- Upright panel at the rear of a tracked robot; it carries two electronics boxes and lets cables through.
- Datum: middle of the deck's rear edge, deck surface. The deck is 424 mm wide, with moving tracks just beyond.
- Deck beam: M6 at y ±165, 20 up.
- Two posts, 40 mm wide, at y −103 and +48: M6 at 70 and 398 up. The shorter post ends 414 up.
- Boxes: 190 wide, 280 high, centred at y ±99, 227 up. M5 threads at ±85 and ±130 from each centre. About 1.5 kg each, 135 mm deep.
- Cable bundles pass near the deck at y −50 and +172, in 32 mm grommets.
- Rain, stairs, hands.
- 20 a year.

The boxes are light: 1.5 kg about 70 mm behind the panel is 1 N m each, and two posts and a beam back the panel up. A flat sheet is enough, so it is laser cut from 3 mm 6061-T6 with no bends.

It is 410 mm wide, 7 mm inside the deck's edge on each side and clear of the tracks. At 414 mm high it ends level with the shorter post, with top corners rounded to 10 mm.

Six 6.6 mm holes fix it to beam and posts, and eight 5.5 mm holes take the boxes. The 32 mm cable holes lie 62 mm up, below the boxes, so cables leave downward and water drips off before the panel. A third such hole is at y −172. Edges are chamfered on the mill, then the plate is anodised black.

The part in CadQuery (millimetres):

```python
"""Tower plate."""

import cadquery as cq

DECK_Z = 302
PROFILE = 40
CROSSBAR_NUTS_Y = (-165, 165)
TOWER_Y, TOWER_TOP, TOWER_T = 205, 716, 3
POST_Y = -103
ANTENNA_POST_Y = 48
POST_SCREWS_Z = (372, 700)
TOWER_HOLES_Y, TOWER_HOLE_Z, TOWER_HOLE_D = (-172, -50, 172), 364, 32
BOX_Y = 99
BOX_Z = 529
BOX_CORNERS = [(x, y) for x in (-85, 85) for y in (-130, 130)]
CLEAR = {3: 3.4, 4: 4.5, 5: 5.5, 6: 6.6, 8: 9}
SIDES = (-1, 1)


def shifted(points, origin):
    return [(x + origin[0], y + origin[1]) for x, y in points]


TOWER_BOLTS = [(y, DECK_Z + PROFILE / 2) for y in CROSSBAR_NUTS_Y] + [(y, z) for y in (POST_Y, ANTENNA_POST_Y) for z in POST_SCREWS_Z]
BOX_SCREWS = [p for s in SIDES for p in shifted(BOX_CORNERS, (s * BOX_Y, BOX_Z))]

plate = (
    cq.Workplane("YZ", origin=(0, 0, (TOWER_TOP - DECK_Z) / 2))
    .rect(2 * TOWER_Y, TOWER_TOP - DECK_Z)
    .extrude(-TOWER_T)
    .edges("|X and >Z")
    .fillet(10)
    .copyWorkplane(cq.Workplane("YZ", origin=(0, 0, -DECK_Z)))
    .pushPoints(TOWER_BOLTS)
    .hole(CLEAR[6])
    .pushPoints(BOX_SCREWS)
    .hole(CLEAR[5])
    .pushPoints([(y, TOWER_HOLE_Z) for y in TOWER_HOLES_Y])
    .hole(TOWER_HOLE_D)
)

result = plate
```
